On the side of a shear cylinder's barrel, a nitrogen return cylinder needs a footing. This piece provides it, 200 times a year.

- Barrel: 165 mm across. The piece is welded to it, square to its axis.
- Load: 15 kN parallel to the barrel's axis, on a line 141 mm from that axis.
- A bronze button passes the load on. Its shoulder, 34 mm across, sits on the face; its 23.93 mm spigot, 20 mm long, is bonded into a hole and must be reachable from behind for a grease nipple. Its head is 44 mm across.
- Two gussets are welded along the sides, with inner faces 145 mm apart.
- The spigot's hole must be true after welding.

The load stands 58.5 mm off the barrel's surface. A 20 mm plate, 145 mm wide, would bend there at 6 × 15,000 × 58.5 / (145 × 20²) = 91 N/mm² even without the gussets. S355 takes that, and 20 mm also matches the spigot, so the nipple sits at the back face.

The outline is laser-cut. A saddle of radius 82.5 mm wraps the barrel and gives the weld a long seam. Its horns end 2 mm wide instead of running out to a feather edge that would burn away. The plate reaches 170 mm from the axis, 7 mm past the button's head, and its outer corners are clipped.

The 24 mm hole is drilled and reamed after welding, because a laser-cut hole is no fitted seat. It leaves 0.07 mm for the retaining compound.

The part in OpenSCAD (millimetres):

```openscad
// Shelf.

$fn = 96;

BARREL_D = 165;
THICK = 20;
SHELF_REACH = 170;
SHELF_W = 145;
SHELF_CLIP = 12;
HORN = 2;
BUTTON_X = -141;
SPIGOT_D = 24;

eps = 0.01;

horn = sqrt(pow(BARREL_D / 2, 2) - pow(SHELF_W / 2 - HORN, 2));

module outline() {
    difference() {
        polygon([
            [-SHELF_REACH, -SHELF_W / 2 + SHELF_CLIP],
            [-SHELF_REACH + SHELF_CLIP, -SHELF_W / 2],
            [-horn, -SHELF_W / 2],
            [-horn, SHELF_W / 2],
            [-SHELF_REACH + SHELF_CLIP, SHELF_W / 2],
            [-SHELF_REACH, SHELF_W / 2 - SHELF_CLIP]
        ]);
        circle(d = BARREL_D, $fn = 360);
    }
}

module shelf() {
    difference() {
        linear_extrude(height = THICK) outline();
        translate([BUTTON_X, 0, -eps])
            cylinder(d = SPIGOT_D, h = THICK + 2 * eps);
    }
}

shelf();
```
